A strapped-on battery must not slide or chafe on the flat lid of a camera drone, and this part lies between the two, outdoors, under up to 25 N of weight. Taking x sideways and y aft from the craft's centre, the lid is at least 33 mm wide from y -49 to 122 and is held by button screws with heads 5.7 mm across and 1.65 mm high at (±10, -45), (±10, 40) and (-12.5, 119.5), which the battery may not touch; an antenna holder stands at (12.5, 119.5), and the lid also has a cooling window 19 mm wide from y 76 to 96. Yearly need is 3,000.

Grip and softness call for rubber, and the screw heads set its thickness: a 2 mm sheet holds the battery 0.35 mm above heads of 1.65 mm. EPDM stands sun and weather. Self-adhesive sheet cut on a steel-rule die needs only a cheap tool and no fastening work beyond peeling the backing.

The pad is 31 mm wide and about 158 mm long, so it stays inside the lid's edges and runs between the front and rear screws. At y 40 it can't avoid the screws, so a notch on each side narrows it to 12.6 mm and clears each head by about 0.8 mm.

Ten slots in two rows take out rubber that the battery doesn't need. They leave a 5 mm spine and 7.2 mm side strips. The longest pair lies over the lid's window, so only the spine and narrow edges cover it. All slot corners are rounded by 1 mm, which a bent steel rule can follow.

The part in build123d (millimetres):

```python
"""Battery pad."""

from build123d import *

PAD_T = 2
BATTERY_PAD = [(0, -40.5, 3), (15.5, -32.5, 2), (15.5, 32, 2), (12, 36, 2), (6.3, 36.3, 3.2), (6.3, 43.7, 3.2), (12, 44, 2), (15.5, 48, 2), (15.5, 109, 2), (0, 118, 3)]
PAD_SLOT_X, PAD_SLOT_RAKE = (2.5, 8.3), 2.5
PAD_SLOTS = [(-33.5, -26, -1), (-21.5, -2.5, -1), (2, 23.5, 1), (52.5, 60.5, -1), (64, 109.5, 1)]


def outline(corners):
    """A face inside straight sides and rounded corners."""
    with BuildSketch() as face:
        with BuildLine():
            FilletPolyline(*[c[:2] for c in corners], radius=[c[2] if len(c) > 2 else 0 for c in corners], close=True)
        make_face()
    return face.sketch


def both_sides(half):
    return half + [(-c[0], *c[1:]) for c in reversed(half) if c[0]]


def pad_slots():
    """Each slot's ends are raked toward the nearer end of its group."""
    (near, far), rake = PAD_SLOT_X, PAD_SLOT_RAKE
    slots = [[(near, a + rake * (way > 0), 1), (far, a + rake * (way < 0), 1), (far, b - rake * (way > 0), 1), (near, b - rake * (way < 0), 1)] for a, b, way in PAD_SLOTS]
    return slots + [[(-x, y, r) for x, y, r in reversed(slot)] for slot in slots]


with BuildPart() as pad:
    with BuildSketch():
        add(outline(both_sides(BATTERY_PAD)))
        for slot in pad_slots():
            add(outline(slot), mode=Mode.SUBTRACT)
    extrude(amount=PAD_T)

result = pad.part
```
